- Middle of a grinding spindle's housing: it holds eight air pistons round a swinging spindle and stands on the mounting foot. 300 a year.
- Datum: spindle axis, and the front joint face at x = 0.
- Pistons: seals for 14 mm bores, on a 118 mm circle, first one 22.5° from level. They work between x = -33.5 and -1.
- Bronze piston guide, 134 mm across, seats at x = -1; four M4 between pistons, same circle.
- Front ring (144 mm bore) at x = 0 and rear cover at x = -35: eight M4 each on a 152 mm circle, in line with the pistons. A 5 mm dowel on the same circle sets the front ring, 45° above level on the right, seen from the front. The cover's 143 mm pilot, 1.5 high, carries an air gallery over the pistons.
- A pocket in the front ring, open at x = 0, reaches 79.5 mm below the axis; this part closes it.
- Foot: flat face 77 mm below the axis, four M6 at 16 x 28, centred at x = -17.5, and at the same x two 5 mm dowels, 50 mm apart across the axis.
- Air: 0.63 MPa, M5 fitting on top.
- Spindle swings out to 45 mm radius.

The piece is round with holes on circles, so I turn it from 6061 tube and finish it on the mill. A 94 mm passage clears the swinging spindle by 2 mm and leaves 5 mm of wall to the cylinders, plenty for 0.63 MPa.

The cylinders go straight through from the rear, so pistons load from that side. Two face grooves, inside and outside the piston circle, take 2 mm O-rings; 1.55 mm of depth squeezes them by 22%. Between the grooves the air pushes the cover off with at most 5 kN, or 630 N for each of eight M4, so their threads are 9.5 mm deep.

The M5 port sits on a small milled flat. Its bore meets a 4 mm feed hole between the two top cylinders, which opens into the cover's gallery.

The foot's flat at 77 mm would leave the front ring's pocket open at the bottom. I stop the flat 2.5 mm short of the front face, and the remaining rim closes it.

The part in CadQuery (millimetres):

```python
"""Cylinder block. Its Z is the brief's x and points to the front; its X lies across the spindle, and its Y points up."""

import cadquery as cq

EDGE = 0.4
PITCH = {3: 0.5, 4: 0.7, 5: 0.8, 6: 1}
HOUSING_D = 168
BLOCK_L = 35
SCREW_CIRCLE = 152
SCREWS = 8
BETWEEN = 180 / SCREWS  # pistons and the screws of both joint faces start half a pitch from level
COVER_TAP = 9.5
PASSAGE_D = 94  # room for the spindle to swing
CAVITY_D = 144
SPIGOT_L = 2
SPIGOT_PLAY = 0.08
LID_D, LID_DEPTH = 143, 1.5  # the rear cover's pilot closes the cylinders
DOWEL_D = 5
DOWEL_HOLE = 5.5
DOWEL_ANGLE = 45
PORT_X, PORT_FLAT_W, PORT_FLAT_DEPTH, PORT_THREAD, PORT_TAP = -21, 13, 1, 5, 6  # M5 air port
FEED_D = 4
SEAL_CORD, SEAL_GROOVE_W, SEAL_GROOVE_DEPTH, GALLERY_SEALS = 2, 2.6, 1.55, (97, 135)  # O-ring bores
FOOT_FLAT = 77
FOOT_SCREW_SPAN = 28
FOOT_SCREW_PITCH = 16
FOOT_TAP = 11.5
FOOT_DOWEL_SPAN = 50
FOOT_RIM = 2.5  # the block's rim ahead of the foot's seat closes the front ring's pocket
FOOT_X = -BLOCK_L / 2
PISTONS = 8
PISTON_CIRCLE = 118
CYLINDER_D = 14
WEAR_D = 134
WEAR_X = -1
WEAR_SCREWS = 4
SUNK_TAP = 10
SPRING_X = LID_DEPTH - BLOCK_L


def half_section(*corners):
    """The sketch of a round piece: corners (diameter, z), with a chamfer as third number."""
    points = []
    for k, (d, z, *size) in enumerate(corners):
        corner = cq.Vector(d / 2, z)
        if not size:
            points.append(corner)
            continue
        for neighbour in (corners[k - 1], corners[(k + 1) % len(corners)]):
            along = cq.Vector(neighbour[0] / 2, neighbour[1]) - corner
            points.append(corner + along.normalized() * size[0])
    return cq.Workplane("XZ").polyline(points).close()


def face_groove(d, width, z):
    """The sketch of a ring groove with the mean diameter d."""
    return cq.Workplane("XY", origin=(0, 0, z)).circle((d + width) / 2).circle((d - width) / 2)


def drill(holes, d, depth):
    """A hole down from each current location, with a lead-in chamfer."""
    return holes.cskHole(d, d + 2 * EDGE, 90, depth)


def tap(holes, d, depth):
    """A blind thread; its core hole goes three pitches deeper."""
    return holes.cboreHole(d - PITCH[d], d, depth, depth + 3 * PITCH[d])


def top(z):
    return cq.Workplane("XY", origin=(0, 0, z))


def underside(z):
    """Faces down, so its local y is the block's -Y."""
    return cq.Workplane(cq.Plane(origin=(0, 0, z), xDir=(1, 0, 0), normal=(0, 0, -1)))


# Hole circles: radius, start angle, angle, count
HOUSING_HOLES = (SCREW_CIRCLE / 2, BETWEEN, 360, SCREWS)
DOWEL_AT = (SCREW_CIRCLE / 2, DOWEL_ANGLE, 360, 1)
CYLINDERS = (PISTON_CIRCLE / 2, BETWEEN, 360, PISTONS)
WEAR_HOLES = (PISTON_CIRCLE / 2, 45, 360, WEAR_SCREWS)
FEED_AT = (0, PISTON_CIRCLE / 2)
FOOT_DOWEL_HOLES = [(-FOOT_DOWEL_SPAN / 2, 0), (FOOT_DOWEL_SPAN / 2, 0)]

spigot = CAVITY_D - SPIGOT_PLAY
block = half_section(
    (PASSAGE_D, SPRING_X, EDGE), (LID_D, SPRING_X), (LID_D, -BLOCK_L, EDGE), (HOUSING_D, -BLOCK_L, EDGE), (HOUSING_D, 0, EDGE),
    (spigot, 0), (spigot, SPIGOT_L, EDGE), (WEAR_D, SPIGOT_L, EDGE), (WEAR_D, WEAR_X), (PASSAGE_D, WEAR_X, EDGE),
).revolve(360, (0, 0, 0), (0, 1, 0))
block = drill(block.copyWorkplane(underside(SPRING_X)).polarArray(*CYLINDERS), CYLINDER_D, BLOCK_L)
for bore in GALLERY_SEALS:
    block = block.cut(face_groove(bore + SEAL_CORD, SEAL_GROOVE_W, SPRING_X).extrude(SEAL_GROOVE_DEPTH))

# Air port on its flat, and the feed from it to the gallery
block = (
    block.copyWorkplane(underside(SPRING_X))
    .pushPoints([(FEED_AT[0], -FEED_AT[1])])
    .hole(FEED_D, PORT_X - SPRING_X + FEED_D)
)
port = cq.Workplane("ZX", origin=(0, HOUSING_D / 2 - PORT_FLAT_DEPTH, PORT_X))
block = block.cut(port.rect(PORT_FLAT_W, HOUSING_D).extrude(PORT_FLAT_DEPTH))
block = (
    block.copyWorkplane(port)
    .pushPoints([(0, 0)])
    .cboreHole(
        PORT_THREAD - PITCH[PORT_THREAD], PORT_THREAD, PORT_TAP,
        HOUSING_D / 2 - PORT_FLAT_DEPTH - FEED_AT[1],
    )
)

# Seat for the foot
foot = cq.Workplane("XZ", origin=(0, -FOOT_FLAT, FOOT_X))
block = block.cut(
    cq.Workplane("XZ", origin=(0, -FOOT_FLAT, FOOT_X - FOOT_RIM)).rect(HOUSING_D, BLOCK_L).extrude(HOUSING_D)
)
block = tap(block.copyWorkplane(foot).rarray(FOOT_SCREW_SPAN, FOOT_SCREW_PITCH, 2, 2), 6, FOOT_TAP)
block = drill(block.copyWorkplane(foot).pushPoints(FOOT_DOWEL_HOLES), DOWEL_D, DOWEL_HOLE)

for face in (top(0), underside(-BLOCK_L)):
    block = tap(block.copyWorkplane(face).polarArray(*HOUSING_HOLES), 4, COVER_TAP)
block = tap(block.copyWorkplane(top(WEAR_X)).polarArray(*WEAR_HOLES), 4, SUNK_TAP)
block = drill(block.copyWorkplane(top(0)).polarArray(*DOWEL_AT), DOWEL_D, DOWEL_HOLE)

result = block
```
